On a floor-cleaning machine, this part bridges two parallel beams and carries a terminal strip and a driver box above the wet floor, two a year. The beams are 20 mm wide, centred 45 mm to each side of the machine's middle, with slots for M4 nuts along their level tops. From that middle and the strip's centre line, the strip has M3 holes 30 mm to each side; the box, 78 mm wide and 112 mm long, is centred 25 mm to the left and 115 mm to the rear, and its two M4 screws go down into the left beam 90 and 140 mm to the rear. A housing starts 85 mm ahead of the strip, and a cable clip stands 235 mm behind it.

The load is light and the free gap between the beams only 70 mm, so 2 mm sheet is stiff enough. The plate is laser-cut 5052, which stands the wet without paint, and weighs 0.14 kg.

It is 110 mm wide, flush with the beams' outer sides, and 235 mm long. That supports the strip and the full length of the box, and leaves 30 mm to the housing in front. The box may overhang on the left, since its screws stand over the beam.

Those two screws clamp box and plate together, so the left side needs only one more screw, at the front. The right beam has one at each end. All five holes are 4.5 mm and lie over the slots, where the nuts can slide to meet them. Two 3.4 mm holes take the terminal strip. The corners have a 4 mm radius, and tumbling breaks the edges for the leads' sake.

CAD program (FreeCAD, mm):

```python
"""Deck plate. x is measured from the machine's middle, and y to the rear, from a line 195 mm ahead of the strip's centre line; z = 0 is the beams' tops."""

import FreeCAD as App
import Part
from FreeCAD import Vector

SLOT_6 = (20, 6.2, 1.6, 5.5, 3.4, 6.1, 4.2)
SMALL_CELL = SLOT_6[0]
RUNG_X = 45
DECK_Y, DECK_T, DECK_SCREWS = (140, 375), 2, [(-RUNG_X, 152), (RUNG_X, 152), (RUNG_X, 360)]
BOX_SCREWS = (285, 335)
STRIP_Y, STRIP_HOLES = 195, 60
CLEAR = {3: 3.4, 4: 4.5, 5: 5.5, 6: 6.6}


def both(half):
    return -half, half


def flat_piece(us, vs, r, t, *drilled):
    """A plate on z = 0, with holes (diameter, places)."""
    plate = Part.makeBox(us[1] - us[0], vs[1] - vs[0], t, Vector(us[0], vs[0], 0))
    plate = plate.makeFillet(r, [e for e in plate.Edges if e.BoundBox.ZLength > t / 2])
    holes = [Part.makeCylinder(d / 2, t, Vector(x, y, 0)) for d, places in drilled for x, y in places]
    return plate.cut(holes)


APRON_X = RUNG_X + SMALL_CELL / 2

result = flat_piece(both(APRON_X), DECK_Y, 4, DECK_T, (CLEAR[4], DECK_SCREWS + [(-RUNG_X, y) for y in BOX_SCREWS]), (CLEAR[3], [(x, STRIP_Y) for x in both(STRIP_HOLES / 2)]))
Part.show(result)
```
